The deck covers the steel base plate, 488 mm square, of a floor cleaning robot and is the shelf for its water. Heights are from the base plate's top; x and y are from the machine's centre, y to the rear.
- From y -35 back, at height 28, it carries a clean tank that slides in from the rear (100 N of water) and a waste well 260 wide at y 10 to 140 (100 N of water).
- Ahead of y -35 it stays under height 12, where a scanner looks out. The scanner stands at x ±30, ahead of y -175.
- Cables need 20 mm under the shelf.
- Two people lift the 40 kg machine by its sides, at y -36 to 49. A steel floor lies over this place at height 34, ahead of y 7; behind that, the clean tank's underside is notched up to height 34.3.
- Through it pass 14 mm posts at x ±120, y -95 and -5, a 32 mm duct at (148, -22), the waste well's 26 mm hose spigot at (0, 75) and cables at (183, -14).
- The base plate has M4 nuts for it at (±45, ±236.5), (±236.5, 62), (±215.8, ±159.3), (±152, -172), (±160, 150) and (±75, 201). The castors' M5 nuts stand 4 mm high on the plate at x ±43 and ±147, y -216.5 and -188.5, and at x ±78 and ±182, y 154 and 182.
- A bumper surrounds it up to height 7, with its inside 246.9 mm from the centre; a knock at the front pushes it back by 4 mm.
- Two level sensor pads, 24 × 24 and 16 × 24 mm, are glued on the shelf at (12, 190) and (-16, 190), with their leads from below. The lead of a sensor behind the shelf comes out at x 0, height 17.
- Splash water; 2,000 a year.

The part is a low plate in front and a raised shelf behind, with many openings, so I mould it in ABS with 3 mm walls. The plate's top lies at height 6, below the scanner's view. The shelf stands at 28 and leaves 25 mm for cables.

Hollow posts at x ±92 carry the waste well, and four screwed wells hold the shelf down. Over a span of 150 mm the clean water's 1.5 kPa gives 0.0015 × 150² / 12 / 1.5 = 1.9 MPa. Under the waste well the posts stand 184 mm apart and the water presses with 3 kPa, so the stress is higher: 0.003 × 184² / 12 / 1.5 = 5.6 MPa. ABS yields near 40 MPa.

Each side has a lifting pocket 37 mm deep. Its roof ends 0.2 mm under the steel floor, which takes over the lifting force at the front half of the pocket. Slides in the mould form the pockets.

The M4 screws pass through 5.3 mm holes, so shrinkage may shift a hole by 0.6 mm. Small vents in the shelf's rear wall air the cable room; they are drilled after moulding.

The model, in build123d:

```python
"""Deck. Here z is from the ground; the top of the base plate (CHASSIS), the brief's height 0, lies at z = 158."""

import math
from functools import cache
from build123d import *

CORNER = 82
WALL = 3
DRAFT, SHUT_OFF = 0.6, 3.5
GATE_MARK = 0.6
COVE = 1.5
ROOT = 0.75
SIDES = (1, -1)
CHASSIS_Z = 155
CHASSIS_T = 3
CHASSIS_TOP = CHASSIS_Z + CHASSIS_T
DECK_Z, DECK_HALF = CHASSIS_TOP + WALL, 245.5
DECK_TOP = DECK_Z + WALL
PLATFORM_Y, PLATFORM_Z, PLATFORM_HALF = -35, 186, 228
REST_AT = (0, -22)  # a rest that ends 0.2 under the steel floor
DECK_FRONT = -242.5
GRIP_X, GRIP_Y, GRIP_TOP = 205, (-36, 49), 191.8  # lifting pockets
RIM_SCREW_HALF, RIM_SCREW_X, RIM_SCREW_ANGLE, RIM_SCREW_Y = 236.5, 45, 30, 62
WELLS = [(s * x, y) for s in SIDES for x, y in ((160, 150), (75, 201))]
DECK_SCREWS = [(s * 152, -172) for s in SIDES]
PROPS = [(s * 92, y) for s in SIDES for y in (50, 135)]  # under the waste well
VENT_ANGLES, VENT_D, VENT_Z = range(48, 84, 8), 6, 175
PANEL_SEAMS = ((48, 142), (185, 12))  # x and front end of the seams in the platform
PADS = ((12, 190, 24), (-16, 190, 16))
PAD_L = 24
PAD_SEAT = 0.8
LIDAR_BACK = -175
POSTS = [(s * 120, y) for s in SIDES for y in (-95, -5)]
POST_D = 14
TRUNK_AT, TRUNK_D = (183, -14), 30  # way down for cables and the water tube
RISER_AT = (0, 75)
BLOWER_AT = (148, -22)
DUCT_D = 32
CASTORS = [(s * x, y) for x, y in ((95, -202.5), (130, 168)) for s in SIDES]
CASTOR_FEET = (104, 28)
WIDE_M4 = 5.3  # takes up the deck's shrinkage
FAR = 300
X, Y, Z = Vector(1, 0, 0), Vector(0, 1, 0), Vector(0, 0, 1)


def slope(height, angle=DRAFT):
    return height * math.tan(math.radians(angle))


def on_corner(half, angle, sx, sy):
    """The point of a level's corner arc, at an angle from the side."""
    r, a = half - CORNER, math.radians(angle)
    return sx * (CORNER + r * math.cos(a)), sy * (CORNER + r * math.sin(a))


def grid(at, pitch):
    return sorted({(at[0] + i * pitch[0] / 2, at[1] + j * pitch[1] / 2) for i in SIDES for j in SIDES})


RIM_SCREWS = [p for sx in SIDES for p in ((sx * RIM_SCREW_X, -RIM_SCREW_HALF), (sx * RIM_SCREW_X, RIM_SCREW_HALF), (sx * RIM_SCREW_HALF, RIM_SCREW_Y), *(on_corner(RIM_SCREW_HALF, RIM_SCREW_ANGLE, sx, sy) for sy in SIDES))]


def outline(points):
    """A face through corners (u, v) or (u, v, radius)."""
    edges, ends = [], []
    for k, (u, v, *r) in enumerate(points):
        p = Vector(u, v)
        a, b = ((Vector(*points[(k + way) % len(points)][:2]) - p).normalized() for way in (-1, 1))
        if r and r[0]:
            half = math.radians(a.get_angle(b)) / 2
            run, middle = r[0] / math.tan(half), p + (a + b).normalized() * (r[0] / math.sin(half) - r[0])
            ends.append((p + a * run, p + b * run, Edge.make_three_point_arc(p + a * run, middle, p + b * run)))
        else:
            ends.append((p, p, None))
    for (_, start, arc), (end, _, _) in zip(ends, ends[1:] + ends[:1]):
        edges += [arc] * bool(arc) + ([Edge.make_line(start, end)] if (end - start).length > 1e-6 else [])
    return Face(Wire(edges))


def rect(u0, u1, v0, v1, r=0):
    return [(u0, v0, r), (u1, v0, r), (u1, v1, r), (u0, v1, r)]


def centred(w, h, r=0, at=(0, 0)):
    return rect(at[0] - w / 2, at[0] + w / 2, at[1] - h / 2, at[1] + h / 2, r)


def short_square(half, front):
    """A level whose front stands back, for the bumper's stroke."""
    return rect(-half, half, front, half, half - CORNER)


def prism(plane, points, start, end, draft=0):
    """An outline on a plane, extruded from one level to another; it narrows on the way by the draft."""
    base, way = plane.offset(start), plane.z_dir * math.copysign(1, end - start)
    with BuildPart() as feature:
        extrude(base * outline(points), amount=abs(end - start), dir=way)
    solid = feature.part.solid()
    if draft:
        solid = solid.draft([f for f in solid.faces() if abs(f.normal_at().dot(way)) < 0.5], Plane(base.origin, z_dir=way), draft)
    return solid


def along_x(points, x0, x1, draft=0):
    return prism(Plane.YZ, points, x0, x1, draft)


def along_y(points, y0, y1, draft=0):
    return prism(Plane.XZ, points, -y0, -y1, draft)


def along_z(points, z0, z1, draft=0):
    return prism(Plane.XY, points, z0, z1, draft)


def block(x0, x1, y0, y1, z0, z1, r=0, draft=0):
    return along_z(rect(x0, x1, y0, y1, r), z0, z1, draft)


def rounded(solid, way, r):
    """A solid whose end toward a way has its rim rounded."""
    return solid.fillet(r, solid.faces().sort_by(Axis((0, 0, 0), way))[-1].edges())


def roots(part, z):
    """The edges round all that stands on the largest face at a level."""
    floor = part.faces().filter_by(Plane.XY).filter_by_position(Axis.Z, z - 0.01, z + 0.01).sort_by(SortBy.AREA)[-1]
    return floor.inner_wires().edges()


def ridges(part, inside=False):
    """The sharp outside edges of a solid, or its sharp inside corners."""
    def sharp(edge):
        at = edge @ 0.5
        normals = [face.normal_at(at) for face, edges in faces if edge in edges]
        return len(normals) == 2 and normals[0].get_angle(normals[1]) > 30 and solid.is_inside(at + (normals[0] - normals[1]) * 0.1) == inside

    solid, faces = part.solid(), [(face, set(face.edges())) for face in part.faces()]
    return part.edges().filter_by(sharp)


def rod(at, way, d, length, draft=0):
    """A round boss or hole from a point; it narrows on the way by the draft."""
    plane = Plane(at, z_dir=way)
    return Solid.make_cone(d / 2, d / 2 - slope(length, draft), length, plane) if draft else Solid.make_cylinder(d / 2, length, plane)


def posts(places, d, z0, z1, draft=0):
    return [rod((x, y, z0), Z * (z1 - z0), d, abs(z1 - z0), draft) for x, y in places]


@cache
def tier(*side):
    """A solid rounded square whose side runs up through (half, z) or (half, z, radius)."""
    section = [*side, *((-h, *rest) for h, *rest in side[::-1])]
    with BuildPart() as feature:
        add(along_y(section, -CORNER, CORNER))
        add(along_x(section, -CORNER, CORNER))
        corner = Solid.revolve(Plane.XZ * outline([(0, side[0][1]), *((h - CORNER, *rest) for h, *rest in side), (0, side[-1][1])]), 90, Axis.Z)
        add([Rot(0, 0, turn) * Pos(CORNER, CORNER) * corner for turn in (0, 90, 180, 270)])
    return feature.part


def cut(*tools):
    add([solid for tool in tools for solid in (tool if isinstance(tool, list) else [tool])], mode=Mode.SUBTRACT)


def ahead_of(y, z0, draft=0):
    """All that lies in front of a cross plane, which leans back from z0 by the draft."""
    return along_x([(-FAR, z0 - 20), (y - slope(20, draft), z0 - 20), (y + slope(FAR, draft), z0 + FAR), (-FAR, z0 + FAR)], -FAR, FAR)


def grip_pocket(side):
    return rounded(along_x(rect(GRIP_Y[0] + WALL, GRIP_Y[1] - WALL, DECK_TOP, GRIP_TOP - WALL, 2.5), side * (DECK_HALF + 1), side * (GRIP_X + WALL), DRAFT), X * -side, COVE)


def platform(inset, z0, z1):
    with BuildPart() as step:
        add(tier((PLATFORM_HALF - inset, z0), (PLATFORM_HALF - inset - slope(z1 - z0, 1.5), z1)))
        cut(ahead_of(PLATFORM_Y + inset, z0, 1.5))
    return step.part


def grip_blocks(reach):
    return [block(*sorted((s * GRIP_X, s * reach)), *GRIP_Y, DECK_Z + 1, GRIP_TOP, 2, DRAFT) for s in SIDES]


def duct_hole():
    return rod((*BLOWER_AT, DECK_Z), Z, DUCT_D + 1, PLATFORM_Z - DECK_Z, -SHUT_OFF)


def vents():
    """They air the room under the deck; in their middle lies the way of the rear sensor's lead."""
    outlets = [Plane((*on_corner(PLATFORM_HALF + 0.5, a, s, 1), VENT_Z), z_dir=(s * math.cos(math.radians(a)), math.sin(math.radians(a)), 0)) for s in SIDES for a in VENT_ANGLES]
    return [*outlets, Plane((0, PLATFORM_HALF + 0.5, VENT_Z), z_dir=Y)]


CASTOR_SCREWS = [p for at in CASTORS for p in grid(at, CASTOR_FEET)]
drilled = True

under = PLATFORM_Z - WALL
with BuildPart() as room:
    add(platform(WALL, DECK_Z - 1, under))
    cut([block(*sorted((s * GRIP_X, s * FAR)), *GRIP_Y, DECK_Z - 2, under + 1, draft=-DRAFT) for s in SIDES])
    fillet([e for e in room.edges() if abs(abs(e.center().X) - GRIP_X) < 1 and abs(e.center().Y - GRIP_Y[1]) < 1], 5)
    fillet(ridges(room.part).filter_by(lambda e: e.center().Z > DECK_Z), COVE)
with BuildPart() as seams:
    add([block(s * x - 0.4, s * x + 0.4, y, FAR, DECK_TOP + COVE, PLATFORM_Z, draft=-DRAFT) for s in SIDES for x, y in PANEL_SEAMS])
    cut(rounded(platform(0.4, DECK_Z + 1, PLATFORM_Z - 0.4), Z, COVE + WALL - 0.4))
with BuildPart() as deck:
    add(along_z(short_square(DECK_HALF, DECK_FRONT), DECK_Z, DECK_TOP))
    add(rounded(platform(0, DECK_Z + 1, PLATFORM_Z), Z, COVE + WALL))
    add(grip_blocks(DECK_HALF - 2))
    fillet(roots(deck.part, DECK_TOP), COVE)
    add(grip_blocks(DECK_HALF - 0.1))
    add(posts([REST_AT], 14, under, GRIP_TOP, 2))
    cut(seams.part)
    cut(room.part, [grip_pocket(s) for s in SIDES], posts([REST_AT], 9, under, GRIP_TOP - WALL - GATE_MARK, 2), posts([REST_AT], 9, GRIP_TOP, GRIP_TOP - GATE_MARK, 10))
    fillet(roots(deck.part, DECK_Z), COVE + WALL)
    cut(posts(CASTOR_SCREWS, 12, DECK_Z, DECK_Z + 1.3))  # room for the castors' nuts
    add(posts(WELLS, 15.5, under + 1, CHASSIS_TOP, 1) + posts(PROPS, 14, under + 1, CHASSIS_TOP, 1))
    fillet(roots(deck.part, under), ROOT)
    cut([rounded(well, -Z, ROOT) for well in posts(WELLS, 10.5, PLATFORM_Z + 1, DECK_Z, 1)], posts(WELLS, WIDE_M4, CHASSIS_TOP, DECK_Z))
    cut([rounded(prop, Z, ROOT) for prop in posts(PROPS, 10, CHASSIS_TOP - 1, under, 1)])
    add(posts(RIM_SCREWS + DECK_SCREWS, 10, DECK_Z + 1, CHASSIS_TOP, 1))
    cut(posts(RIM_SCREWS + DECK_SCREWS, WIDE_M4, CHASSIS_TOP, DECK_TOP), block(-35, 35, -234, LIDAR_BACK + 4, DECK_Z, DECK_TOP, 3))
    cut(posts(POSTS, POST_D + 1, DECK_Z, PLATFORM_Z), duct_hole())
    cut([posts([at], d, under, PLATFORM_Z)[0] for at, d in ((RISER_AT, 36), (TRUNK_AT, TRUNK_D))])
    cut([along_z(centred(w, PAD_L, 1, (x, y)), PLATFORM_Z - PAD_SEAT, PLATFORM_Z) for x, y, w in PADS], posts([pad[:2] for pad in PADS], 5, under, PLATFORM_Z))
    if drilled:
        cut([rod(p.origin, -p.z_dir, VENT_D, 6) for p in vents()])

result = deck.part
```
